This is the fixed inner half of a drone's folding arm. Datum: the arm's axis at the hinge face, x outward.

- Two 34 mm ring clamps grip it at x -120 and -68. A 4 mm dowel enters from below at -68. A cover with a 36 mm hole surrounds it near -37.
- The outer half folds down 90° on a shoulder screw (6 × 12 mm, M5) lying across, 10 mm below the axis. Its 6 mm tongue, with linings and springs, fills y -3.5 to 7.5. Beside the tongue it is cut back to x 9.3, up to 1.5 mm above the axis, and seats there on this part's lugs.
- A union nut, M40 × 1.5, pulls the faces together. It needs about six turns and an O-ring 37.5 × 1.5 against loosening.
- Wires cross the face through a slot 24 × 14 mm, centred 6.5 mm above the axis.
- Load: the rotor, 450 mm out, gives 75 N up in flight and 82 N down in a hard landing
- Inner end no further in than x -145
- 120 a year

Nearly everything is round about one axis, so the part is turned from 6061. Fork, wire slot and pin holes are milled afterwards.

The clamped length is 34 mm outside and 31 mm inside. At the outer clamp 82 N × 518 mm = 42 N m bends it, and with 1,190 mm³ that is 36 MPa. The dowel hole may triple this locally to about 110 MPa, still under half of yield.

The bore stops 12 mm short of the hinge face, which leaves a solid end for the slot and the fork. The M40 thread is 9.5 mm long, with the O-ring's groove behind it, then a 42 mm collar.

The fork's gap is 11.2 mm. One lug guides the screw's head in a 10.05 mm bore. The other takes the end of the shoulder and the M5 thread. With the pin below the axis, thrust presses the faces together above it: 75 × 450 / 29 = 1.2 kN at the top edge.

CAD program (FreeCAD, mm):

```python
"""Arm root."""

import FreeCAD as App
import Part
from FreeCAD import Vector

LEAD_IN = 0.5
CLAMP_RADII = (105, 157)
DOWEL_D = 4
DOWEL_PLAY = 0.1
HINGE_R, ROOT_END_R, COLLAR_R = 225, 96, 190
ROOT_D, ROOT_BORE, COLLAR_D, SPIGOT_D, SPIGOT_L = 34, 31, 42, 38, 24
SLEEVE_THREAD_D = 40
ROOT_THREAD = (-19, -9.5)
RING_GROOVE_D = 37.8
RING_GROOVE_W = 2.4
RING_X = ROOT_THREAD[0] - RING_GROOVE_W / 2
PIN_DROP = 10
PIN_D = 6
PIN_L = 12
PIN_HEAD = (10, 4.5)
PIN_FIT = 0.05
LUG_R = 8
TONGUE_W = 6
LINING_T = 0.5
PRESSURE_T = 1
DISC_STACK_H = 3
HINGE_PLAY = 0.2
PIN_Y = TONGUE_W / 2 + LINING_T + PRESSURE_T + DISC_STACK_H
FORK_YS = (-TONGUE_W / 2 - LINING_T, PIN_Y + HINGE_PLAY)
NOTCH_DEPTH = SPIGOT_D / 2 - PIN_DROP + 0.3
FORK_CENTRE = (NOTCH_DEPTH - LUG_R, 0.5 - PIN_DROP)  # off the pin, so that the arm's outer half seats on the lugs too, and leaves them as it folds
WAY = (24, 14)
WAY_RISE = 6.5
WAY_L = 12
DOWN = (0, 0, -1)


def rod(point, way, d, length):
    return Part.makeCylinder(d / 2, length, Vector(*point), Vector(*way))


def seat(point, way, d, depth):
    """A bore that something is pushed into, with its lead-in."""
    lead_in = Part.makeCone(d / 2 + LEAD_IN, d / 2, LEAD_IN, Vector(*point), Vector(*way))
    return rod(point, way, d, depth).fuse(lead_in)


def block(xs, ys, zs):
    low = Vector(min(xs), min(ys), min(zs))
    size = Vector(max(xs), max(ys), max(zs)) - low
    return Part.makeBox(size.x, size.y, size.z, low)


def turned(points):
    """A profile of x and radius, turned about the x axis."""
    points = [Vector(x, r, 0) for x, r in points]
    face = Part.Face(Part.makePolygon(points + points[:1]))
    return face.revolve(Vector(0, 0, 0), Vector(1, 0, 0), 360)


def lug_surround(x, z):
    """All that lies beyond the hinge face around a lug, which is round about x and z, and straight back to the hinge face."""
    y, far = -SPIGOT_D, NOTCH_DEPTH + 2
    low, high = z - LUG_R, z + LUG_R
    points = [(x, high), (0, high), (0, SPIGOT_D), (far, SPIGOT_D),
              (far, -SPIGOT_D), (0, -SPIGOT_D), (0, low), (x, low)]
    sides = Part.makePolygon([Vector(px, y, pz) for px, pz in points])
    nose = Part.Arc(Vector(x, y, low), Vector(x + LUG_R, y, z), Vector(x, y, high)).toShape()
    return Part.Face(Part.Wire(sides.Edges + [nose])).extrude(Vector(0, 2 * SPIGOT_D, 0))


def way_section():
    """The way of the harness through the hinge face."""
    r = WAY[1] / 2
    y = WAY[0] / 2 - r
    low, high = WAY_RISE - r, WAY_RISE + r
    return Part.Face(Part.Wire([
        Part.LineSegment(Vector(0, -y, low), Vector(0, y, low)).toShape(),
        Part.Arc(Vector(0, y, low), Vector(0, y + r, WAY_RISE), Vector(0, y, high)).toShape(),
        Part.LineSegment(Vector(0, y, high), Vector(0, -y, high)).toShape(),
        Part.Arc(Vector(0, -y, high), Vector(0, -y - r, WAY_RISE), Vector(0, -y, low)).toShape(),
    ]))


def root_profile():
    """x and radius along the outside of the arm root."""
    end, collar, r, crest, first = ROOT_END_R - HINGE_R, COLLAR_R - HINGE_R, SPIGOT_D / 2, SLEEVE_THREAD_D / 2, ROOT_THREAD[1]
    return [(end, ROOT_D / 2 - 0.5), (end + 0.5, ROOT_D / 2), (collar, ROOT_D / 2), (collar, COLLAR_D / 2 - 1), (collar + 1, COLLAR_D / 2),
            (-SPIGOT_L, COLLAR_D / 2), (-SPIGOT_L, crest), (first - (crest - r), crest), (first, r), (NOTCH_DEPTH + 1, r)]


end, pin = ROOT_END_R - HINGE_R, (0, PIN_Y, -PIN_DROP)
part = turned([(end, 0), *root_profile(), (NOTCH_DEPTH + 1, 0)])  # M40 x 1.5

# The fork: one lug guides the head of the hinge pin, the other takes its shoulder and thread
part = part.cut(lug_surround(*FORK_CENTRE))
part = part.cut(block((-NOTCH_DEPTH, NOTCH_DEPTH + 1), FORK_YS, (-SPIGOT_D, WAY_RISE)))
part = part.cut(rod(pin, (0, 1, 0), PIN_HEAD[0] + PIN_FIT, SPIGOT_D))
part = part.cut(rod(pin, (0, -1, 0), PIN_D + PIN_FIT, PIN_L))
part = part.cut(rod(pin, (0, -1, 0), 5, SPIGOT_D))
part = part.cut(rod((CLAMP_RADII[1] - HINGE_R, 0, 0), DOWN, DOWEL_D + DOWEL_PLAY, ROOT_D))

# The way of the harness, and the groove of the O-ring
part = part.cut(seat((end, 0, 0), (1, 0, 0), ROOT_BORE, -end - WAY_L))
part = part.cut(way_section().extrude(Vector(-WAY_L, 0, 0)))
a, b = RING_X - RING_GROOVE_W / 2, RING_X + RING_GROOVE_W / 2
part = part.cut(turned([(a, RING_GROOVE_D / 2), (b, RING_GROOVE_D / 2), (b, SPIGOT_D), (a, SPIGOT_D)]))

result = part.removeSplitter()
Part.show(result)
```
